The shaft of a servo motor runs at 5000 rpm, with 3.61 Nm at peak and a belt pulling 350 N at the middle of its output end. Stations are in mm behind the mounting face. The output end is 16 k6 from -40 to 0, with a 5 x 5 x 25 key and an M5 thread. A 17 mm bearing sits from 7.5 to 19.5, secured in front by a DIN 471 ring. The rotor core and its end rings, bore 20, are pressed on from 33 to 62.5. A brake hub, bore 18, sits from 79.6 to 88.6, with a 4 x 4 x 8 key and a 1.2 mm DIN 471 ring behind it. A 15 mm bearing lies from 119.5 to 130.5 against a 1.5 mm washer, 21 mm across. An encoder takes a 1:10 taper, 10 mm at 131.5, and an M3 screw at the end, 139. Core, hub and rear bearing go on from behind. 20,000 a year.

Apart from two keyways, everything on this shaft is round and concentric, so it is turned from C45 bar in two chuckings. Bearing seats, output end and taper are then ground between centres. Plain tapped holes in the ends would give those centres no seats, so each hole opens in a 60° countersink as wide as in DIN 332 form D, 8.1 mm across at the M5 and 5.3 mm at the M3.

The largest diameter is a 22 mm collar from 19.5 to 33. The front bearing rests against one side of it and the core's end ring against the other. From there the steps only fall toward the rear: 20, 19.8, 18, 17.6, 15 and 10 mm, so each piece slides over those behind its seat. The core's seat is 0.04 mm over size and knurled to carry the torque.

The 17.6 mm step has to pass an 18 mm hub, and that makes it a low shoulder for the rear bearing. The 21 mm washer widens it.

Belt pull is worst at the notch of the front ring groove, with its 16.2 mm root: 350 N x 27.6 mm / 417 mm³ = 23 N/mm². C45 has ample reserve there, even with the groove's notch effect.

The model, in CadQuery:

```python
"""Shaft."""

import math
import cadquery as cq

FLANGE_T = 10
SHAFT_D, SHAFT_L = 16, 40
KEY_W, KEY_L, KEYWAY_DEPTH, KEY_X = 5, 25, 3, -22
END_THREAD, END_THREAD_DEPTH = 5, 12.5
LEAD = 0.5  # lead-in chamfers
PRESS = 0.04
JOURNAL_FIT = 0.005
KEY_FIT = 0.03  # middle of P9: the keys sit tight in the shaft
PITCH = {2: 0.4, 2.5: 0.45, 3: 0.5, 4: 0.7, 5: 0.8}
CENTRE_SEAT = {3: 5.3, 5: 8.1}  # across the countersinks for the grinding centres, as in DIN 332 form D
HOUSING_L = 110
REAR_X = FLANGE_T + HOUSING_L
FRONT_BEARING, REAR_BEARING = (17, 40, 12), (15, 35, 11)  # 6203 fixed, 6202 floating
FRONT_BEARING_X, REAR_BEARING_X = 7.5, 119.5
FRONT_BEARING_END = FRONT_BEARING_X + FRONT_BEARING[2]
FRONT_RING_GROOVE, FRONT_RING_T = 16.2, 1  # DIN 471 17
HUB_RING_GROOVE, HUB_RING_T = 17, 1.2  # DIN 471 18
RING_PLAY = 0.1
SUPPORT_T = 1.5
REAR_WALL = (-1, 3)  # the bearing wall's two faces
SHEET, SHEETS, STACK_X = 0.5, 51, 35
STACK_L = SHEET * SHEETS
STACK_END_X = STACK_X + STACK_L
CORE_BORE = 20
GLUE = 0.03
BALANCE_T = 2
COLLAR_D, WAIST_D, TAIL_SHAFT_D = 22, 19.8, 17.6
CUP_L = 26
CUP_X = REAR_X + REAR_WALL[0] - CUP_L
AIR_GAP, ARMATURE_T = 0.15, 4.8  # of the brake; they help to place its hub
DISC_T = 4
SLEEVE_L = DISC_T + ARMATURE_T + AIR_GAP
DISC_X = CUP_X - SLEEVE_L
HUB_X, HUB_L, HUB_BORE = DISC_X - 4.5, 9, 18
HUB_KEY_W, HUB_KEY_L, HUB_KEYWAY_DEPTH = 4, 8, 2.5
STUB_D, STUB_TAPER, STUB_X, SHAFT_END_X, STUB_THREAD_DEPTH = 10, 0.1, 131.5, 139, 9


def slope(angle):
    return math.tan(math.radians(angle))


def turned(points):
    """A half section (r, z), revolved about z."""
    return cq.Workplane("XZ").polyline(points).close().revolve(360, (0, 0, 0), (0, 1, 0))


def tap_drill(d):
    return d - PITCH[d]


def drill_depth(d, thread_depth):
    return thread_depth + 3 * PITCH[d]


def tapped(d, depth):
    """The room of a blind tapped hole, from z = 0 down."""
    core, bottom = tap_drill(d) / 2, drill_depth(d, depth)
    return turned([(0, 0), (d / 2, 0), (d / 2, -depth), (core, -depth), (core, -bottom), (0, -bottom - core * slope(20))])


def centre_seat(d):
    """The 60 degree countersink of a tapped hole, from z = 0 down; its tip lies within the hole."""
    r = CENTRE_SEAT[d] / 2
    return turned([(0, 0), (r, 0), (0, -r / slope(30))])


SUPPORT_X = REAR_BEARING_X - SUPPORT_T
CORE_SEAT = (STACK_X - BALANCE_T, STACK_END_X + BALANCE_T)
SHAFT_GROOVES = [  # root diameter, from, to
    (FRONT_RING_GROOVE, FRONT_BEARING_X - FRONT_RING_T, FRONT_BEARING_X + RING_PLAY),  # its play lies under the bearing
    (HUB_RING_GROOVE, HUB_X + HUB_L, HUB_X + HUB_L + HUB_RING_T + RING_PLAY),
]
SHAFT_STEPS = [  # diameter, from, to
    (SHAFT_D, -SHAFT_L, 0), (FRONT_BEARING[0] + JOURNAL_FIT, 0, FRONT_BEARING_END), (COLLAR_D, FRONT_BEARING_END, CORE_SEAT[0]),
    (CORE_BORE + PRESS, CORE_SEAT[0], CORE_SEAT[1] + 1), (WAIST_D, CORE_SEAT[1] + 1, HUB_X), (HUB_BORE - GLUE, HUB_X, CUP_X),
    (TAIL_SHAFT_D, CUP_X, SUPPORT_X), (REAR_BEARING[0] + JOURNAL_FIT, SUPPORT_X, STUB_X), (STUB_D, STUB_X, SHAFT_END_X),
]
KEYWAYS = [  # width, length, middle, floor
    (KEY_W - KEY_FIT, KEY_L, KEY_X, SHAFT_D / 2 - KEYWAY_DEPTH), (HUB_KEY_W - KEY_FIT, HUB_KEY_L, HUB_X + HUB_L / 2, HUB_BORE / 2 - HUB_KEYWAY_DEPTH),
]


def stub_radius(x):
    return (STUB_D - STUB_TAPER * (x - STUB_X)) / 2


def shaft_profile(steps=SHAFT_STEPS):
    """(r, z) from the drive end to the encoder end; the outer corner of each step has a lead-in."""
    radii, points = [0, *(d / 2 for d, _, _ in steps), 0], []
    for (d, start, end), before, after in zip(steps, radii, radii[2:]):
        r = d / 2
        lead = lambda other: LEAD if r - other > 2 else min(0.3, r - other)
        points += [(r - lead(before), start), (r, start + lead(before))] if r > before else [(r, start)]
        points += [(r, end - lead(after)), (r - lead(after), end)] if r > after else [(r, end)]
    points[-2:] = [(stub_radius(SHAFT_END_X - LEAD), SHAFT_END_X - LEAD), (stub_radius(SHAFT_END_X) - LEAD, SHAFT_END_X)]  # the encoder's taper
    return [p for p, q in zip(points, points[1:] + [(0, 0)]) if math.dist(p, q) > 0.001]


shaft = turned([(0, -SHAFT_L), *shaft_profile(), (0, SHAFT_END_X)])
for root, start, end in SHAFT_GROOVES:
    shaft = shaft.cut(turned([(root / 2, start), (COLLAR_D, start), (COLLAR_D, end), (root / 2, end)]))
for width, length, middle, floor in KEYWAYS:
    shaft = shaft.cut(cq.Workplane("YZ", origin=(floor, 0, middle)).slot2D(length, width, 90).extrude(width))
for tool in (tapped(END_THREAD, END_THREAD_DEPTH), centre_seat(END_THREAD)):
    shaft = shaft.cut(tool.rotate((0, 0, 0), (1, 0, 0), 180).translate((0, 0, -SHAFT_L)))
for tool in (tapped(3, STUB_THREAD_DEPTH), centre_seat(3)):
    shaft = shaft.cut(tool.translate((0, 0, SHAFT_END_X)))

result = shaft
```
